Spray tank for a crop drone: 10 litres, with the battery on top and the pump below.

Datum: aircraft centre at ground level, nose to -y, z up.
- Supports: four leg tabs, 24 mm wide, tops at z = 248, screw holes at (±146, ±62).
- Legs: 19 mm tubes at y = ±62, with x = ±268 at z = 16, leaning in 20 degrees.
- Battery tray: 180 x 228 mm, centred at y = 12, underside at z = 282, M5 screws at x = ±72, y = -80 and 104.
- Pump plate spacers: tops at z = 165, M5 screws at (±48, -85) and (±98, -17).
- Filler: S70 x 6 cap, lip at (0, 178, 314).
- Outlet: S45 x 4 cap, facing down, lip at (0, 35, 116).
- Level sensor: 12 mm hole from below at (-54, 35).

Landings triple the weight of the liquid and 5 kg of battery and tray. It must drain fully between chemicals and live in the sun. 400 a year.

Rotomoulding suits a closed shape of this size at 400 a year, and HDPE resists the chemicals. It must be a UV-stabilised grade, because plain HDPE turns brittle in the sun; the model does not specify this grade yet. The wall is 3 mm, with generous rounds so that the melt flows evenly.

The floor falls 14 to 20 degrees to the outlet, with small level pads for the pump plate's screws and the sensor. At 25 mm across, like the rear pads, the two front pads and the sensor's pad would lie below the floor all round and hold puddles 1 to 2 mm deep, some 1.5 ml in all. These three are therefore 39 mm across and centred 7 mm nearer the outlet. Each runs on level until it meets the floor, 17 to 20 mm from its screw or sensor. The level part reaches 24 mm, where the floor is already about 1 mm lower, so no lip holds liquid back. The sides bulge to 346 mm between the legs, and shoulders rise on both sides of a 190 mm wide battery bed. I estimate 11 litres below that bed, to be checked by filling.

At each leg a pocket goes in, and its roof rests on the tab. The weight therefore presses on plastic, and the screws only stop the tank lifting or sliding.

Twelve blind sockets, 7.2 mm wide and 12 deep, take self-tapping M5 inserts. The wall closes over each, so no screw can leak. Both necks are moulded on with two turns of thread and a recess for a strainer's rim. Only the two neck bores and the sensor's hole are drilled.

CAD program (build123d, mm):

```python
"""Tank."""

import functools
import math
from collections import namedtuple
from build123d import *

Z = Vector(0, 0, 1)
ORIGIN, BOTH, CUT = Vector(), (1, -1), Mode.SUBTRACT
PITCH = {3: 0.5, 4: 0.7, 5: 0.8, 6: 1, 10: 1.5}  # ISO metric coarse threads
BORE_DRAFT = math.tan(math.radians(0.55))
Drilling = namedtuple("Drilling", "at along d depth thread sink", defaults=[0, 0])  # thread: its depth, if tapped; sink: diameter, if countersunk
Neck = namedtuple("Neck", "d core pitch bore")


def corners(x, y):
    return [(x, y), (-x, y), (-x, -y), (x, -y)]


LEG_Y = 62
TANK_WALL, TANK_ROUND = 3, 13
TANK_FLOOR, TANK_BELT, TANK_DECK, TANK_TOP, BELT_H = 148, 224, 282, 340, 44
TANK = [
    (TANK_FLOOR, 31, 6, 68), (TANK_FLOOR, 38, 0, 76), (174, 116, -108, 146),  # the floor falls 14 to 20 degrees to the sump
    *[(TANK_BELT + s * BELT_H / 2, 173, -174, 248) for s in (-1, 1)],
    (296, 150, -150, 236), (TANK_TOP, 133, -122, 150), (TANK_TOP, 84, -80, 100),
]
TANK_PLAN = [(0.32, 0), (0.82, 0.05), (1, 0.2), (1, 0.66), (0.8, 0.92), (0.3, 1)]  # corners of a ring, as shares of its half width and of its length
CHANNEL, CHANNEL_ROUND = (95, 104), 5  # half widths of the battery's bed and of its mouth
LEDGE_Z, LEDGE_BACK, LEDGE_NUT_X, LEDGE_W, LEDGE_ROUND = 248, 128, 146, 40, 6
NUT_SOCKET = (7.2, 12)
FLOOR_NUT_Z = 165
TANK_PAD_R, PAD_REACH = 12.5, 7  # reach: what a low pad gains in radius, and how far it moves toward the outlet
FILLER_NECK, OUTLET_NECK, FILLER_Y, OUTLET_Y = Neck(70, 65, 6, 52), Neck(45, 41, 4, 28), 178, 35
NECK_H = 32
NECK_ROUND = 4
NECK_THREAD = 18
NECK_TURNS = 2
STRAINER_RIM = 1
TRAY_NUTS = [(x, y + 12) for x, y in corners(72, 92)]
PUMP_PLATE_NUTS = [(s * x, y) for s in BOTH for x, y in ((48, -85), (98, -17))]


def point(place, *local):
    return (place * Pos(*local)).position


def way(place, local=Z):
    return point(place, local) - place.position


def facing(at, toward):
    return Plane(at, z_dir=toward).location


def through(place, d, depth):
    """A hole into the face that a place stands on."""
    return Drilling(place.position, -way(place), d, depth)


def nearer_outlet(place):
    """That place, moved level toward the outlet by a low pad's reach."""
    x, y, _ = tuple(place.position)
    return Pos(Vector(-x, OUTLET_Y - y, 0).normalized() * PAD_REACH) * place


SIDES = [Rot(0, 0, 0), Rot(0, 0, 180)]
LEDGES = [side * Pos(0, s * LEG_Y, LEDGE_Z) for side in SIDES for s in BOTH]
TANK_NUTS = [
    *[ledge * Pos(LEDGE_NUT_X, 0, 0) * Rot(180, 0, 0) for ledge in LEDGES],
    *[Pos(x, y, TANK_DECK) for x, y in TRAY_NUTS],
    *[Pos(x, y, FLOOR_NUT_Z) * Rot(180, 0, 0) for x, y in PUMP_PLATE_NUTS],
]
LEVEL_PLACE = facing((-54, OUTLET_Y, TANK_FLOOR + 1), -Z)
LEVEL_HOLE = 12
FILLER, OUTLET = Pos(0, FILLER_Y, TANK_DECK + NECK_H), Pos(0, OUTLET_Y, TANK_FLOOR - NECK_H) * Rot(180, 0, 0)
NECKS = [(FILLER, FILLER_NECK), (OUTLET, OUTLET_NECK)]
# The rear pads meet the floor at their own rim; the front ones and the sensor's must reach for it, or they hold puddles
REAR_PADS, LOW_PADS = TANK_NUTS[-3::2], [nearer_outlet(place) for place in (LEVEL_PLACE, *TANK_NUTS[-4::2])]
TANK_HOLES = [*[through(place, neck.bore, 6) for place, neck in NECKS], through(LEVEL_PLACE, LEVEL_HOLE, 6)]


def outline(points, plane=Plane.XY):
    """A closed outline; a third number rounds that corner."""
    with BuildSketch(plane) as sketch:
        Polygon(*[p[:2] for p in points], align=None)
        for u, v, radius in (p for p in points if len(p) > 2):
            fillet(sketch.vertices().sort_by_distance((u, v, 0))[0], radius)
    return sketch.sketch


def prism(points, plane, start, end, mode=Mode.ADD):
    extrude(outline(points, plane.offset(start)), end - start, dir=plane.z_dir, mode=mode)


def span(size, middle=0):
    return middle - size / 2, middle + size / 2


def turned(profile, axis=Axis.Z, mode=Mode.ADD):
    revolve(outline(profile, Plane.XZ if axis == Axis.Z else Plane.YX), axis, mode=mode)


def drill(holes):
    """Drilled holes with their points; a tapped one is widened to its major diameter."""
    drills = []
    for at, along, d, depth, thread, sink in holes:
        core = (d - PITCH[d] if thread else d) / 2
        mouth = [(sink / 2, 0), (d / 2, (sink - d) / 2)] if sink else [(d / 2, 0)]
        tapped = [(d / 2, thread), (core, thread)] if thread else []
        section = Face(Wire.make_polygon([(r, 0, z) for r, z in [(0, 0), *mouth, *tapped, (core, depth), (0, depth + 0.6 * core)]]))
        drills.append(facing(at, along) * Solid.revolve(section, 360, Axis.Z))
    if drills:
        add(drills, mode=CUT)


def mirrored(half):
    """A ring from the corners of its right half."""
    return [*map(Vector, half), *[Vector(-x, y, z) for x, y, z in reversed(half)]]


def inset_cage(cage, wall):
    """A cage is rings of corners, each anticlockwise, from the lowest up. This is the cage one wall further in."""
    def normal(i, j):
        return (cage[i + 1][j] - cage[i][j - 1]).cross(cage[i + 1][j - 1] - cage[i][j]).normalized()

    def moved(i, j):
        normals = [normal(a, b % len(cage[0])) for a in (i - 1, i) if 0 <= a < len(cage) - 1 for b in (j, j + 1)]
        mean = sum(normals, ORIGIN) / len(normals)
        return cage[i][j] - mean * (wall / mean.dot(mean))
    return [[moved(i, j) for j in range(len(ring))] for i, ring in enumerate(cage)]


def blended(cage):
    """The smooth solid in a cage: each corner is blended from the middles of the sides that meet there. The first and last rings are flat."""
    arcs = [[((a + b) / 2, b, (b + c) / 2) for a, b, c in zip(ring[-1:] + ring, ring, ring[1:] + ring)] for ring in cage]
    faces = [Face(Wire([Edge.make_bezier(*arc) for arc in ring])) for ring in (arcs[0], arcs[-1])]
    for i in range(1, len(cage) - 1):
        down, up = (1 if i == end else 0.5 for end in (1, len(cage) - 2))
        for below, arc, above in zip(*arcs[i - 1:i + 2]):
            faces.append(Face.make_bezier_surface([[p + (a - p) * down, p, p + (b - p) * up] for a, p, b in zip(below, arc, above)]))
    return Solid(Shell(faces))


def tank_hull(wall):
    cage = [mirrored([(half * across, front + (rear - front) * along, z) for across, along in TANK_PLAN]) for z, half, front, rear in TANK]
    return blended(inset_cage(cage, wall))


def saddle(wall):
    """What the battery's bed takes from the tank's skin, or from its room one wall further in."""
    side = [(CHANNEL[0] + wall, TANK_DECK - wall, CHANNEL_ROUND + wall), (CHANNEL[1] + wall, TANK_TOP + 5)]
    with BuildPart() as part:
        prism(side + [(-x, *rest) for x, *rest in reversed(side)], Plane.XZ, *span(600))
    return part.part


def ledge_pocket(wall):
    with BuildPart() as part:
        with BuildSketch(Plane.XY.offset(wall)):
            with Locations((LEDGE_BACK - wall, 0)):
                RectangleRounded(70, LEDGE_W + 2 * wall, 8 + wall, align=(Align.MIN, Align.CENTER))
        extrude(amount=TANK_FLOOR - LEDGE_Z - wall, taper=-2)
        fillet(part.edges().group_by(Axis.Z)[-1], 4 + wall)
    return part.part


def neck_stem(neck, wall):
    """A neck as moulded, shut, with the seat for a strainer's rim; z = 0 is its lip."""
    r, seat, foot = neck.core / 2 - wall, neck.bore / 2 + STRAINER_RIM + 0.2, -NECK_H - 2 * TANK_WALL
    lip = [(r, -STRAINER_RIM - wall, 0.4)] if wall else [(r, 0, 1), (seat, 0), (seat, -STRAINER_RIM)]
    with BuildPart() as part:
        turned([(0, foot), (r, foot), *lip, (0, -STRAINER_RIM - wall)])
    return part.part


def floor_pad(wall, reach=0):
    """A level land under the sloping floor, for an insert or the level sensor."""
    r, depth = TANK_PAD_R + reach - wall * math.tan(math.radians(22.5)), 14
    with BuildPart() as part:
        turned([(0, -wall), (r, -wall, LEDGE_ROUND - wall), (r + depth, -wall - depth), (0, -wall - depth)])
    return part.part


def thread_ridge(neck, root, crest, start):
    """A right-handed ridge of trapezoid section between two radii, rising from the height start."""
    sunk, pitch_r = root + math.copysign(0.5, root - crest), (neck.d + neck.core) / 4
    halves = [neck.pitch / 4 - 0.05 + math.copysign(0.3, root - crest) * (r - pitch_r) for r in (sunk, crest)]
    profile = Face(Wire.make_polygon([(sunk, 0, -halves[0]), (crest, 0, -halves[1]), (crest, 0, halves[1]), (sunk, 0, halves[0])]))
    half_turn = Solid.sweep(profile, Edge.make_helix(neck.pitch, neck.pitch / 2, pitch_r), is_frenet=True)
    return [Pos(0, 0, start + k * neck.pitch / 2) * Rot(0, 0, 90 + 180 * k) * half_turn for k in range(2 * NECK_TURNS)]


def insert_socket(wall):
    """The blind socket of an insert, or the boss that closes over it."""
    r, floor = NUT_SOCKET[0] / 2 + wall, -NUT_SOCKET[1] - wall
    with BuildPart() as part:
        turned([(0, 0), (r, 0), (r + floor * BORE_DRAFT, floor, 2.5 if wall else 0.5), (0, floor)])
    return part.part


@functools.cache
def tank_body(wall=0):
    """The tank as moulded, filled: to its skin, or to a wall inside it."""
    features = [([saddle(wall)], CUT, TANK_ROUND - wall), ([ledge * ledge_pocket(wall) for ledge in LEDGES], CUT, LEDGE_ROUND - wall),
                ([place * neck_stem(neck, wall) for place, neck in NECKS], Mode.ADD, NECK_ROUND + wall)]
    with BuildPart() as part:
        add(tank_hull(wall))
        for shapes, mode, radius in features:
            before = part.part
            add(shapes, mode=mode)
            fillet(new_edges(before, *shapes, combined=part.part), radius)
        with Locations(*REAR_PADS):
            add(floor_pad(wall))
        with Locations(*LOW_PADS):
            add(floor_pad(wall, PAD_REACH))
        before, inserts = part.part, placed(insert_socket(wall), TANK_NUTS)
        add(inserts, mode=CUT)
        if wall:
            fillet(new_edges(before, *inserts, combined=part.part), 1.5)
        else:
            add([place * ridge for place, neck in NECKS for ridge in thread_ridge(neck, neck.core / 2, neck.d / 2, -NECK_THREAD)])
    return part.part


def placed(piece, places):
    return [place * piece for place in places]


with BuildPart() as part:
    add(tank_body())
    add(tank_body(TANK_WALL), mode=CUT)
    drill(TANK_HOLES)

result = part.part
```
